Six posts hold the two panels of a drone's body apart, beside its battery packs.
- The panels' inner faces are 42 apart, the same as the arm roots between them.
- An M4 screw enters each end on the post's axis. Depending on the place it reaches 6.5, 8 or 8.5 mm into the post.
- Worst load: the whole 10 kg payload at 2 g on one post, 196 N in tension.
- The battery straps' outer face is 11.5 from the post's axis. A cable tray with eyes will go round the post and take its size from it.
- Outdoor use, under a canopy.
- 240 a year.

Length is what matters: a post that is longer or shorter than the roots would bow the panels. A lathe faces both ends in bar stock easily, so this is a plain turned post of 6061-T6, 42 long.

I make it 8 in diameter. Round an M4 thread that leaves 38 mm² of metal, and 196 N gives about 5 MPa. It also leaves 7.5 to the straps for the tray's eye.

Both ends have 11 mm of full thread, so the deepest screw, at 8.5, never bottoms, and any post fits any place either way up. The two tap drills end about 14.6 apart, so there is solid metal in the middle. The outer edges are broken by 0.3.

CAD program (CadQuery, mm):

```python
"""Standoff."""

import math
import cadquery as cq

PITCH = {3: 0.5, 4: 0.7, 5: 0.8}  # ISO metric coarse
ROOT_W = 42  # height of the arm roots, and the room between the panels
STANDOFF_D = 8
STANDOFF_THREAD_L = 11
STANDOFF_EDGE = 0.3


def tap_drill_depth(d, depth):
    return depth + 3 * PITCH[d]


def tapped_hole(d, depth):
    """A blind thread that runs down from z = 0, with the rest of its tap drill."""
    core, deep = (d - PITCH[d]) / 2, tap_drill_depth(d, depth)
    tip = deep + core * math.tan(math.radians(20))
    return (
        cq.Workplane("XZ")
        .polyline([(0, 0), (d / 2, 0), (d / 2, -depth), (core, -depth), (core, -deep), (0, -tip)])
        .close()
        .revolve(360, (0, 0, 0), (0, 1, 0))
    )


hole = tapped_hole(4, STANDOFF_THREAD_L)
post = (
    cq.Workplane("XY")
    .circle(STANDOFF_D / 2)
    .extrude(ROOT_W)
    .faces("<Z or >Z")
    .edges()
    .chamfer(STANDOFF_EDGE)
    .cut(hole.translate((0, 0, ROOT_W)))
    .cut(hole.rotate((0, 0, 0), (1, 0, 0), 180))
)

result = post
```
